Tap water enters a vegetable peeler's drum through this fitting, high in the back wall.
- Wall: stainless, 1 mm thick, inner radius 159 mm, with a 16.2 mm hole.
- Outside, a thin M16 x 1.5 nut, 8 mm thick, pulls the fitting tight. Inside, a flat rubber washer 16 x 24 x 3 mm seals it and should be squeezed by 10 to 25%.
- A disc of 154 mm radius is lifted past it by hand, so nothing may stand further in than that, measured from the drum's axis.
- Hose: 13 mm bore, pushed on by hand and held by its grip.
- Clear bore 8 mm or more. The drum is open, so there is little pressure.
- Cold water, detergent, and knocks from potatoes.
- 2,000 needed each year.

There are only 5 mm between wall and passing disc, and the washer needs most of them. The head is therefore just 2 mm thick and 25 mm across, enough to cover the washer. With the washer squeezed to 2.6 mm, the head stands 4.6 mm into the drum and leaves 0.4 mm.

On the curved wall that gives 13% squeeze at top and bottom but 28% at the sides, slightly over the limit. I accept this to keep washer and head flat.

White acetal suits cold water and turns cleanly from bar, and at this volume no mould is needed. The 16 mm thread runs to 15 mm from the head, past wall and nut. The tail is 13 mm with three barbs of 14 mm, all sloping one way so that one tool can cut them. The bore is 10 mm, which leaves 1.5 mm of wall in the tail.

The part in CadQuery (millimetres):

```python
"""Water inlet."""

import cadquery as cq

INLET_HEAD = 25
INLET_HEAD_T = 2
INLET_BORE = 10
INLET_D = 16
INLET_THREAD = 15
INLET_TAIL = 13
INLET_BARB = 14
INLET_L = 39
BARB_PITCH = 6


def turned(*outline):
    """A solid of revolution from (radius, height) corners."""
    return cq.Workplane("XZ").polyline(outline).close().revolve(360, (0, 0, 0), (0, 1, 0))


def barbs(root, crest, end, pitch):
    """The outline of a hose tail with three barbs, toward its end."""
    return [*[p for z in (end - k * pitch for k in (3, 2, 1)) for p in ((root / 2, z), (crest / 2, z + 1), (crest / 2, z + 1.5))], (root / 2, end)]


def inlet_outline():
    return [(INLET_HEAD / 2 - 0.5, -INLET_HEAD_T), (INLET_HEAD / 2, 0.5 - INLET_HEAD_T), (INLET_HEAD / 2, 0), (INLET_D / 2, 0),
            (INLET_D / 2, INLET_THREAD), (INLET_TAIL / 2, INLET_THREAD + 1.5), *barbs(INLET_TAIL, INLET_BARB, INLET_L, BARB_PITCH)]


bore = INLET_BORE / 2

result = turned(*inlet_outline(), (bore, INLET_L), (bore, 1 - INLET_HEAD_T), (bore + 1, -INLET_HEAD_T))
```
